In a drone's retracting leg, a servo turns a crank through this axle. From the mid-plane of a fork, the cheeks reach from 13 to 18 mm on each side and hold plain bushes for an 8 mm journal; the crank, 10 mm wide with an 8 mm bore and an M4 set screw, sits in the middle. The servo's face is at 23 mm, with a 25-tooth spline, 5.9 mm across and 3.6 mm long, pointing at the fork. The servo gives 3.4 N m at most, while a hard landing pushes the crank sideways with 1.8 kN, none of which may reach the servo. The axle has to go in from the servo's side after the crank is in place; 120 a year.

Landing sizes it. 1.8 kN in the middle of bushes 31 mm apart bends the axle with 14 N m. At the crank's seat, where a flat for the set screw leaves 7.48 mm of height, a round of that size would see 14,000 / 41 = 340 MPa. That asks for a strong steel, so I turn it from 42CrMo4 and blacken it.

The journal is 7.96 mm and passes through both bushes and the crank from one side. The flat is 8 mm long, so the set screw also holds the axle lengthwise.

At the servo's end an 11 mm head gives room for a broached socket with the spline's 25 teeth. The socket has 0.05 mm of play, and the head stops 0.3 mm short of the servo's face. It thus takes torque and no side load, which stays in the bushes. The bore runs 1.5 mm deeper than the teeth, as room for the broach's chips. A shoulder faces the fork with 0.3 mm to spare.

The part in CadQuery (millimetres):

```python
"""Crank axle. Its head takes the servo's spline, which gives it torque and nothing else"""

import math
import cadquery as cq

PIN_PLAY = 0.04
FORK_W = 36
AXLE_D = 8
AXLE_HEAD_D = 11
AXLE_FLAT = 3.5
SPLINE_D = 5.9
SPLINE_ROOT = 5.4
SPLINE_TEETH = 25
SPLINE_PLAY = 0.05
SERVO_TOP = 23


def polar(r, degrees):
    return (r * math.cos(math.radians(degrees)), r * math.sin(math.radians(degrees)))


def spline_corners(play=0):
    return [polar(((SPLINE_ROOT if k % 2 else SPLINE_D) + play) / 2, 180 * k / SPLINE_TEETH) for k in range(2 * SPLINE_TEETH)]


AXLE_R, AXLE_END, AXLE_SHOULDER, AXLE_TOP = (AXLE_D - PIN_PLAY) / 2, -FORK_W / 2, FORK_W / 2 + 0.3, SERVO_TOP - 0.3
AXLE_PROFILE = [(AXLE_R - 0.5, AXLE_END), (AXLE_R, AXLE_END + 0.5), (AXLE_R, AXLE_SHOULDER), (AXLE_HEAD_D / 2, AXLE_SHOULDER), (AXLE_HEAD_D / 2, AXLE_TOP)]
AXLE_PILOT, AXLE_BROACH, AXLE_FLAT_L = 5.5, 4, 8

flat = (
    cq.Workplane("XY")
    .box(AXLE_D - AXLE_FLAT, 2 * AXLE_D, AXLE_FLAT_L, centered=(False, True, True))
    .translate((AXLE_FLAT, 0, 0))
)

result = (
    cq.Workplane("XZ")
    .polyline([(0, AXLE_END), *AXLE_PROFILE, (0, AXLE_TOP)])
    .close()
    .revolve(360, (0, 0, 0), (0, 1, 0))
    .cut(flat)
    .copyWorkplane(cq.Workplane("XY", origin=(0, 0, AXLE_TOP)))
    .circle(SPLINE_ROOT / 2)
    .cutBlind(-AXLE_PILOT)
    .polyline(spline_corners(SPLINE_PLAY))
    .close()
    .cutBlind(-AXLE_BROACH)
)
```
